The housing holds a lead screw's thrust bearings on top of a column and carries the gear case. Datum: screw axis, z = 0 on the column's top.

- Column: x = −57 to −8, y = ±36. M4 threads at x = −35.5, −13.5 and 4 mm dowels at x = −24.5, all at y = ±30.5.
- Bearings: two of 8 × 22 × 7 mm, inner rings 12.5 mm outside. Their cap enters 3 mm and has M3 screws at y = ±14.5. The 10 mm screw comes up from below.
- Gear case on top: x = −52 to 13, y = ±36. M4 screws at x = −45.5, 6.5 and 4 mm dowels at x = −3.5, all at y = ±30.5.
- Front cover: M3 screws in the face x = 13, at y = −22.5, z = 8 and y = 22.5, z = 16.
- A 10 mm stop screw head strikes the underside at x = 1, y = 27.

Thrust: 1,500 N either way. 300 a year.

Thrust in both directions means the outer rings need a solid ledge on one side and a cap on the other. The housing is a block of 6061-T6, milled to 65 × 72 × 32 mm to match the gear case, and hard anodised because a stop screw strikes it.

The bearing seat is 22 mm wide and 17 mm deep: 14 mm of bearings and 3 mm of cap. Below it a 15 mm hole passes the screw and clears the 12.5 mm inner rings. That leaves a ledge 3.5 mm wide on a floor 15 mm thick.

The screw stands 8 mm in front of the column, so an upward thrust tips the block about its rear edge, 52 mm away. The two front M4 screws then take about 860 N each, well within their preload. Their heads sink 5 mm, out of the gear case's way. Dowels below and above keep screw, column and gears in line.

The model, in build123d:

```python
"""Bearing housing. The solid's origin is the middle of its underside, 19.5 mm behind the screw axis."""

from dataclasses import dataclass, replace
from build123d import *

UP = (0, 0, 1)
DOWN = (0, 0, -1)
RIGHT = (1, 0, 0)
HANGING = (Align.CENTER, Align.CENTER, Align.MAX)
LEAD_IN = 0.5
PITCH = {3: 0.5, 4: 0.7, 5: 0.8, 6: 1, 8: 1.25}
CLEARANCE = {3: 3.4, 4: 4.5, 5: 5.5, 6: 6.6, 8: 9}
COUNTERBORE = {4: 7.5, 5: 9.5, 6: 11}
COLUMN_W = 72
COLUMN_TOP = 492
SCREW_X = -42
MODULE = 0.5
PINION_TEETH = 20
GEAR_TEETH = 58
MOTOR_X = SCREW_X - MODULE * (PINION_TEETH + GEAR_TEETH) / 2
EAR_Y = 13.5
HOUSING_L = 65
HOUSING_H = 32
HOUSING_CORNER = 3
BEARING_D = 22
BEARING_W = 7
SCREW_PASSAGE = 15
CAP_SPIGOT = 3
CAP_EAR_Y = 14.5
COVER_W = 54
HOUSING_FACE = MOTOR_X + HOUSING_L / 2
CASE_Z = COLUMN_TOP + HOUSING_H
BEARING_TOP = CASE_Z - CAP_SPIGOT
BEARING_Z = BEARING_TOP - 2 * BEARING_W
HOUSING_AT = Vector(MOTOR_X, 0, COLUMN_TOP)


def housing_rim(z, offsets):
    return [(MOTOR_X + x, side * (COLUMN_W / 2 - 5.5), z) for side in (-1, 1) for x in offsets]


def housing_screws(z):
    return housing_rim(z, (-16, 6))


def housing_dowels(z):
    return housing_rim(z, (-5,))


def case_dowels(z):
    return housing_rim(z, (16,))


def case_screws(z):
    return housing_rim(z, (-26, 26))


def cover_screws(x):  # one stands out of the rectangle, so that the cover goes on one way only
    return [(x, side * (COVER_W / 2 - 4.5), COLUMN_TOP + z) for side, z in ((-1, 8), (1, 16), (-1, 50), (1, 50))]


def ear_screws(z, y=EAR_Y):
    return [(SCREW_X, side * y, z) for side in (-1, 1)]


@dataclass(frozen=True)
class Holes:
    """Like holes: their mouths, the way that the mouths face, and their sizes."""
    name: str
    mouths: list
    way: tuple
    d: float
    depth: float
    through: bool = False
    thread: int = 0
    thread_depth: float = 0
    ream: float = 0
    ream_depth: float = 0
    counterbore: float = 0
    counterbore_depth: float = 0
    countersink: float = 0


def tapped(name, mouths, way, m, depth, through=False, drilled=0, mouth=0.3):
    deep = depth if through else drilled or depth + 3 * PITCH[m]
    return Holes(name, mouths, way, round(m - PITCH[m] + 0.01, 1), deep, through, thread=m, thread_depth=depth, countersink=mouth and m + 2 * mouth)


def clearance(name, mouths, way, m, depth, sunk=0, countersink=0):
    return Holes(name, mouths, way, CLEARANCE[m], depth, True, counterbore=sunk and COUNTERBORE[m], counterbore_depth=sunk, countersink=countersink)


def reamed(name, mouths, way, d, depth, slip=False, pilot=1, tight=0.01, mouth=0):
    return Holes(name, mouths, way, d - 0.2, depth + pilot, ream=d + (0.02 if slip else -tight), ream_depth=depth, countersink=mouth or d + 0.8)


def own(origin, *sets):
    """Hole sets given in the product's frame, as the piece with that origin has them."""
    return [replace(holes, mouths=[Vector(mouth) - origin for mouth in holes.mouths]) for holes in sets]


HOUSING_HOLES = own(
    HOUSING_AT,
    Holes("lead screw", [(SCREW_X, 0, CASE_Z)], UP, SCREW_PASSAGE, HOUSING_H, True),
    clearance("housing screws", housing_screws(CASE_Z), UP, 4, HOUSING_H, sunk=5),
    tapped("case screws", case_screws(CASE_Z), UP, 4, 10.5),
    tapped("cap screws", ear_screws(CASE_Z, CAP_EAR_Y), UP, 3, 9.5),
    reamed("case dowels", case_dowels(CASE_Z), UP, 4, 6),
    reamed("housing dowels", housing_dowels(COLUMN_TOP), DOWN, 4, 7, slip=True),
    tapped("cover screws", cover_screws(HOUSING_FACE)[:2], RIGHT, 3, 7.5))


def facing(way, points):
    """Places at the points, with their z axes along the way."""
    return [Plane(Vector(point), z_dir=way).location for point in points]


def sink(d, depth, lead_in=0):
    """A flat-bottomed hole down from the current places."""
    Cylinder(d / 2, depth, align=HANGING, mode=Mode.SUBTRACT)
    if lead_in:
        Cone(d / 2, d / 2 + lead_in, lead_in, align=HANGING, mode=Mode.SUBTRACT)


def drill(sets):
    for holes in sets:
        with Locations(*facing(holes.way, holes.mouths)):
            for d, depth in ((holes.d, holes.depth), (holes.thread, holes.thread_depth), (holes.ream, holes.ream_depth), (holes.counterbore, holes.counterbore_depth)):
                if d:
                    sink(d, depth)
            if holes.countersink:
                Cone(holes.d / 4, holes.countersink / 2, holes.countersink / 2 - holes.d / 4, align=HANGING, mode=Mode.SUBTRACT)


with BuildPart() as part:
    with BuildSketch():
        RectangleRounded(HOUSING_L, COLUMN_W, HOUSING_CORNER)
    extrude(amount=HOUSING_H)
    with Locations((SCREW_X - MOTOR_X, 0, HOUSING_H)):  # H7 seat of the thrust pair
        sink(BEARING_D, CASE_Z - BEARING_Z, LEAD_IN)
    drill(HOUSING_HOLES)

result = part.part
```
